Eight thin leads and air tubes pass through the middle of a hollow reducer in a robot's forearm. The reducer's inner shaft turns at up to 4,080 rpm and would wear through them. We need a guard between the two.

Measured backward from the reducer's output face, the shaft has a 19 mm bore; a pulley with a 19.5 mm bore follows and ends at 66 mm. The guard must turn with the forearm, which is bolted to the output face and has a recess there, 54 mm across and 2 deep, round a 50 mm opening.

The bundle is up to 14 mm across and twists by 200° each way, with some grease on it. It is pushed through during assembly and again whenever it is renewed. One per robot, 400 robots a year.

The guard has 14 mm of bundle inside it and a fast 19 mm bore outside. I make a tube of 15 mm bore and 17.5 outside, which leaves 0.75 mm to the spinning shaft and a wall of 1.25 mm.

Acetal suits it: the leads slide on it as they twist, grease does not harm it, and a touch of the shaft does no damage. It is turned from rod, which holds so thin a wall round and needs no mould at 400 a year.

The tube ends 70 mm behind the output face, 4 mm past the pulley, so no lead can touch a turning edge.

At the front it has a flange, 54 mm across and 1.85 ± 0.05 thick, that lies in the forearm's recess. Bolting the forearm to the reducer shuts it in, so it needs no screws. The leads drag on it as they twist, but only 7.5 mm from the axis; these two turn together, bear on the flange's edge at 27 mm, and take it along. A flange of the recess's full 2 mm, with ±0.1 mm on each, could stand 0.2 mm proud and hold the forearm off the output face. At 1.9 mm at most, mine never stands proud, and the play of up to 0.3 mm tilts the tube's end by 0.4 mm at most, which still clears the shaft. Both mouths are chamfered, 1 mm in front and 0.5 at the rear, where the leads bend over them.

The part in CadQuery (millimetres):

```python
"""J4 guard tube. Z is its axis and points into the forearm; the reducer's output face is at z = 138."""

import cadquery as cq

FIT = 0.04
LEAD_IN = 0.5
HAT_17_RING_LENGTH, HAT_17_OUT_LENGTH = 20, 12
J4_RING_X = 106
J4_OUTPUT = J4_RING_X + HAT_17_RING_LENGTH + HAT_17_OUT_LENGTH
GUARD_J4_SEAT, GUARD_J4_FLANGE, GUARD_J4_MOUTH = 54, 2, 68  # the guard tube's flange is shut in between the forearm and the reducer
GUARD_J4_PLAY = 0.15  # the recess is GUARD_J4_FLANGE deep; the flange is turned to 1.85 +/- 0.05, so that it never stands proud
GUARD_J4_HEAD = J4_OUTPUT + GUARD_J4_FLANGE - GUARD_J4_PLAY
GUARD_J4_PROFILE = [(7.5, GUARD_J4_MOUTH), (8.75, GUARD_J4_MOUTH), (8.75, J4_OUTPUT), ((GUARD_J4_SEAT - FIT) / 2, J4_OUTPUT),
                    ((GUARD_J4_SEAT - FIT) / 2, GUARD_J4_HEAD), (7.5, GUARD_J4_HEAD)]

tube = cq.Workplane("XZ").polyline(GUARD_J4_PROFILE).close().revolve(360, (0, 0, 0), (0, 1, 0))
tube = tube.faces("<Z").edges(cq.selectors.RadiusNthSelector(0)).chamfer(LEAD_IN)
tube = tube.faces(">Z").edges(cq.selectors.RadiusNthSelector(-1)).chamfer(LEAD_IN)
tube = tube.faces(">Z").edges(cq.selectors.RadiusNthSelector(0)).chamfer(1)

result = tube
```
